Output lever of a point motor; 40,000 a year. It swings 10.2° either way. Radii run from its pivot, heights from the circuit board's face.

- Pivot: 2.5 mm holes in faces at heights 1.8 and 5.4.
- Guides near the output confine it between 2.2 and 5.4.
- Driver: 12 teeth, module 0.4, shift +0.35, 20°, at radius 34.4, heights 1.9 to 5; reduction 160 to 12.
- Output: 0.9 mm wire, hooked 4.5 mm deep at radius 26.7, centre line at height 13.1, held by a 1.6 x 5 screw with a 5.3 mm washer. Load 12 N.
- Front wall's slot: 14.5 mm long, radii 24.65 to 30.45; its ends stop the arm.
- Two sliding contacts at radii 13 and 19.2, 0.25 mm thick, each with two 1.5 mm holes 2.8 apart radially. They touch the board 9.8 mm sideways from their holes; the board is 24.8 wide.

The load enters at the teeth and leaves at the wire, only 5 mm apart in radius, so one plate carries both teeth and pin. At stall the pivot then sees 12 − 10 = 2 N across the leg and 10 × tan 20° = 3.6 N along it, so a slim leg will do.

That leg stands 4.4 to 8 mm off centre. From a central leg the outer contact would swing past the board's edge. Four 1.4 mm studs take the contacts and are heat-staked to 2.1 mm heads, which acetal allows without extra parts.

The plate is 2.8 mm thick, with 0.2 mm to the guides on either side. Eleven teeth cover 24.75°, against a swing of 20.4°.

The pin's flanks are angled so that at full swing one lies flat on the slot's end, rather than striking with an edge. Its top has a 1 mm hole and a notch for the wire, and a 1.3 mm pilot for the screw. The notch sinks the wire flush, so the washer keeps it in yet lets it turn.

CAD program (build123d, mm):

```python
"""Swing arm. Its pivot is the Z axis and it hangs toward -Y; the circuit board's face lies at Z = 12.3, so heights above the board are Z - 12.3."""

import math
from build123d import *

CORE_DRAFT = 0.6
SLOT_LENGTH = 14.5
LEAD_IN = 0.3
PRESSURE_ANGLE = 20
SLOW_MODULE = 0.4  # of the mesh with the driver, which carries 11 N along its line of action at stall
SECTOR_TEETH = 160
SECTOR_SHIFT = 0.35
SECTOR_CUT = 11  # teeth that the arm carries
BACKLASH = 0.15  # in modules, taken off the stronger gear of each mesh
PINION_DEPTHS, WHEEL_DEPTHS = (0.9, 1.35), (1.1, 1.25)  # addendum and dedendum in modules; long wheel teeth stay in contact through the sockets' play
ROOT_ROUND = 0.22  # in modules
STUB_L = 1.3
END_PLAY = 0.15  # at either end
FRONT_PAD = 17.7
PIVOT_WALL = (12.55, 14.1)
SWING = 10.2  # to either stop
ARM_BACK, ARM_FRONT = 14.7, 17.5
HUB_R, COLLAR_D, PIVOT_D = 2.2, 3.6, 2.4
LEG = (4.4, 8)
SECTOR_TOP, SECTOR_HALF, SECTOR_RIM = 23, (LEG[1], 6.5), 30.5  # the plate that carries pin and teeth
PIN_TOP = 25.85
PIN_NEAR, PIN_FAR = 25.3, 30.2  # from the pivot
PIN_R = 0.7
PIN_PILOT, HOOK_HOLE, PIN_WALL = 1.3, 1, 0.9
HOOK_R = PIN_NEAR + PIN_WALL + HOOK_HOLE / 2
PIN_SCREW_R = PIN_FAR - PIN_WALL - PIN_PILOT / 2
NOTCH_W, NOTCH_DEPTH = 2.6, 2
WIPER_T = 0.25
WIPER_R = (13, 19.2)  # from the pivot
ROW_PITCH = 2.8
STUD_D = 1.4
STUD_HEAD_D = 2.1
STUD_HEAD_H = 0.4
STUD_X = sum(LEG) / 2
WIRE_D = 0.9
WIRE_HOOK = 4.5
WIRE_X = PIN_TOP - WIRE_D / 2  # the screw's washer keeps the hook in its hole, free to turn
DOWN = (Align.CENTER, Align.CENTER, Align.MAX)


def sin(angle):
    return math.sin(math.radians(angle))


def cos(angle):
    return math.cos(math.radians(angle))


def tan(angle):
    return math.tan(math.radians(angle))


def polar(radius, angle):
    return radius * cos(angle), radius * sin(angle)


def area(x0, x1, y0, y1, radius=0, mode=Mode.ADD):
    """A rectangle between its edges, in the open sketch."""
    with Locations(((x0 + x1) / 2, (y0 + y1) / 2)):
        if radius:
            RectangleRounded(abs(x1 - x0), abs(y1 - y0), radius, mode=mode)
        else:
            Rectangle(abs(x1 - x0), abs(y1 - y0), mode=mode)


def outline(points, mode=Mode.ADD):
    """A polygon through its corners, in the open sketch."""
    turn = sum(a[0] * b[1] - a[1] * b[0] for a, b in zip(points, [*points[1:], points[0]]))
    Polygon(*(points if turn > 0 else points[::-1]), align=None, mode=mode)


def rod(diameter, z0, z1, mode=Mode.ADD):
    """A cylinder along Z between two heights, in the open part."""
    with Locations((0, 0, (z0 + z1) / 2)):
        Cylinder(diameter / 2, abs(z1 - z0), mode=mode)


def teeth(module, count, shift, backlash=0, cut=None):
    """Involute teeth with one on -Y. With cut: only so many, as a slice from the centre."""
    pitch = module * count / 2
    addendum, dedendum = PINION_DEPTHS if shift > 0 else WHEEL_DEPTHS
    base, root, tip = pitch * cos(PRESSURE_ANGLE), pitch + module * (shift - dedendum), pitch + module * (shift + addendum)
    thick = module * (math.pi / 2 + 2 * shift * tan(PRESSURE_ANGLE) - backlash)

    def involute(radius):
        angle = math.acos(min(base / radius, 1))
        return math.tan(angle) - angle

    def half(radius):
        return math.degrees(thick / 2 / pitch + involute(pitch) - involute(radius))

    foot = root + ROOT_ROUND * module
    start, step, number = max(base, foot), 360 / count, cut or count
    flank = [start, start + 0.45 * (tip - start), tip]
    middles = [-90 + (k - number // 2) * step for k in range(number)]
    with BuildSketch() as face:
        with BuildLine():
            for middle in middles:
                for way in (-1, 1):
                    ThreePointArc(*[polar(r, middle + way * half(r)) for r in flank])
                    if foot < start:
                        Line(*[polar(r, middle + way * half(r)) for r in (foot, start)])
                Line(polar(tip, middle - half(tip)), polar(tip, middle + half(tip)))
                if not cut or middle < middles[-1]:
                    ThreePointArc(polar(foot, middle + half(foot)), polar(root, middle + step / 2), polar(foot, middle + step - half(foot)))
            if cut:
                Polyline(polar(foot, middles[-1] + half(foot)), (0, 0), polar(foot, middles[0] - half(foot)))
        make_face()
    return face.sketch


STUDS = [(STUD_X, -r + way * ROW_PITCH / 2) for r in WIPER_R for way in (-1, 1)]


def output_pin():
    """At full swing a flank lies flat on the end of the slot, and the roof runs along the slot's edge."""

    def flank(radius):
        return (SLOT_LENGTH / 2 - radius * sin(SWING)) / cos(SWING)

    shoulder = PIN_NEAR + flank(PIN_NEAR) * tan(SWING)
    with BuildPart() as pin:
        with BuildSketch(Plane.XY.offset(ARM_FRONT)):
            outline([(0, -PIN_NEAR), (-flank(shoulder), -shoulder), (-flank(PIN_FAR), -PIN_FAR), (flank(PIN_FAR), -PIN_FAR), (flank(shoulder), -shoulder)])
        extrude(amount=PIN_TOP - ARM_FRONT, taper=CORE_DRAFT)
        fillet(pin.edges().sort_by(SortBy.LENGTH)[-5:].sort_by(Axis.Y)[:4], PIN_R)
    return pin.part


staked = True

crank = HUB_R * math.sqrt(2)
with BuildPart() as arm:
    rod(PIVOT_D, PIVOT_WALL[1] + END_PLAY - STUB_L, FRONT_PAD - END_PLAY + STUB_L)
    chamfer(arm.edges().filter_by(GeomType.CIRCLE), LEAD_IN)
    rod(COLLAR_D, PIVOT_WALL[1] + END_PLAY, FRONT_PAD - END_PLAY)
    with BuildSketch(Plane.XY.offset(ARM_BACK)):
        add(teeth(SLOW_MODULE, SECTOR_TEETH, -SECTOR_SHIFT, BACKLASH, SECTOR_CUT))
        area(-LEG[1], LEG[1], -SECTOR_TOP, 1, mode=Mode.SUBTRACT)
        outline([(-SECTOR_HALF[0], -SECTOR_TOP), (-SECTOR_HALF[1], -SECTOR_RIM), (SECTOR_HALF[1], -SECTOR_RIM), (SECTOR_HALF[0], -SECTOR_TOP)])
        Circle(HUB_R)
        outline([polar(HUB_R, 45), (LEG[1], crank - LEG[1]), (LEG[1], -SECTOR_TOP), (LEG[0], -SECTOR_TOP), (LEG[0], -crank - LEG[0]), polar(HUB_R, 225)])
    extrude(amount=ARM_FRONT - ARM_BACK)
    # Output pin, with a hole for the screw and a notch and hole for the wire's hook
    add(output_pin())
    mouth = HOOK_HOLE / 2 + LEAD_IN / 2
    with BuildSketch(Plane.XY.offset(PIN_TOP)):
        area(-NOTCH_W / 2, NOTCH_W / 2, -HOOK_R - mouth - END_PLAY / 3, -SECTOR_TOP)
    extrude(amount=-NOTCH_DEPTH, mode=Mode.SUBTRACT)
    with Locations((0, -HOOK_R)):
        rod(HOOK_HOLE, WIRE_X - WIRE_HOOK, PIN_TOP, Mode.SUBTRACT)
    with Locations((0, -HOOK_R, PIN_TOP - NOTCH_DEPTH)):
        Cone(0, mouth, mouth / tan(30), align=DOWN, mode=Mode.SUBTRACT)
    with Locations((0, -PIN_SCREW_R)):
        rod(PIN_PILOT, ARM_BACK, PIN_TOP, Mode.SUBTRACT)
    # Studs for the wipers: moulded straight, then heat-staked to heads of the same volume
    under = ARM_BACK - WIPER_T
    with Locations(*STUDS):
        if staked:
            rod(STUD_D, under, ARM_BACK)
            rod(STUD_HEAD_D, under - STUD_HEAD_H, under)
        else:
            rod(STUD_D, under - STUD_HEAD_H * (STUD_HEAD_D / STUD_D) ** 2, ARM_BACK)

result = arm.part
```
